Cables and an air hose come up through a plate beside a robot arm's foot and plug into a connector there. They need a cover that comes off for service. Sizes are from the arm's axis, x to the rear, heights from the plate's top.
- Plate: ends at x 278, 200 wide.
- Foot: a square flange whose edge is at x 93.75. Its cable gland faces the connector and reaches a height of 59.
- Two standoffs, 60 high with M5 threads, at x 200, y ±70.
- The arm sweeps past at a height of 109.
- Load: knocks and a leaning hand.
- Factory air, with dust and splashes.
- 150 a year.

Knocks and a leaning hand are the only loads, so a 2 mm sheet of DC01 is enough, laser-cut and folded down on three sides. The fourth side stays open toward the foot, whose flange stands 0.25 mm away, so the gland can reach in.

The roof rests on the two standoffs, which puts its top at 62. That clears the gland's 59 from below and leaves 47 mm to the arm above. This is too little for a hand that leans on the roof: the arm can crush it in sweeping past, and a hand needs 100 mm (ISO 13854). The gland keeps the roof from going lower, so the foot's designer is asked for a foot 60 mm taller, with its gland where it is. That raises the arm and leaves 107 mm. Two M5 screws through 5.5 mm holes hold it, and the cover lifts off without touching a cable.

Outside it is 200 wide and ends at x 278, flush with the plate. The rear flap is narrower than the box, 188 mm, so it folds without meeting the side flaps; a small gap stays at each rear corner. The side flaps are whole: no cable leaves through them, and a hole would let splashes in beside the connector. The cover keeps off knocks and falling drops, but it isn't tight. Splashes still get in by the open side, so the connector's designer is asked for one that is IP54 by itself when plugged.

The model, in CadQuery:

```python
"""Cable box."""

import math
import cadquery as cq

CLEAR = {3: 3.4, 4: 4.5, 5: 5.5, 6: 6.6, 8: 9, 10: 11, 12: 13.5, 16: 17.5}
SHEET, BEND = 2, 2
BOX_FRONT, BOX_REAR, BOX_W, BOX_H = 94, 278, 200, 62
BOX_POSTS = [(200, -70), (200, 70)]
X, Y, Z = cq.Vector(1, 0, 0), cq.Vector(0, 1, 0), cq.Vector(0, 0, 1)


def fold(start, out, toward, width, leg, t=SHEET, r=BEND):
    """A square bend and its leg. start: on the face inside the bend, where it begins, midway along it."""
    outer = r + t
    c = math.cos(math.radians(45))
    return (
        cq.Workplane(cq.Plane(start, out, out.cross(toward)))
        .moveTo(0, -t)
        .threePointArc((outer * c, r - outer * c), (outer, r))
        .lineTo(outer, r + leg)
        .lineTo(r, r + leg)
        .lineTo(r, r)
        .threePointArc((r * c, r - r * c), (0, 0))
        .close()
        .extrude(width / 2, both=True)
    )


TURN = SHEET + BEND  # from a bent sheet's outside to where its bend begins

y, middle, length = BOX_W / 2 - TURN, (BOX_FRONT + BOX_REAR - TURN - SHEET) / 2, BOX_REAR - TURN - SHEET - BOX_FRONT

box = cq.Workplane("XY", origin=(BOX_FRONT, -y, BOX_H - SHEET)).box(
    BOX_REAR - TURN - BOX_FRONT, 2 * y, SHEET, centered=False
)
for side in (-1, 1):
    box = box.union(fold((middle, side * y, BOX_H - SHEET), Y * side, -Z, length, BOX_H - TURN))
box = box.union(fold((BOX_REAR - TURN, 0, BOX_H - SHEET), X, -Z, 2 * y - 2 * SHEET, BOX_H - TURN))
box = box.cut(
    cq.Workplane("XY", origin=(0, 0, BOX_H - 2 * SHEET))
    .pushPoints(BOX_POSTS)
    .circle(CLEAR[5] / 2)
    .extrude(3 * SHEET)
)

result = box
```
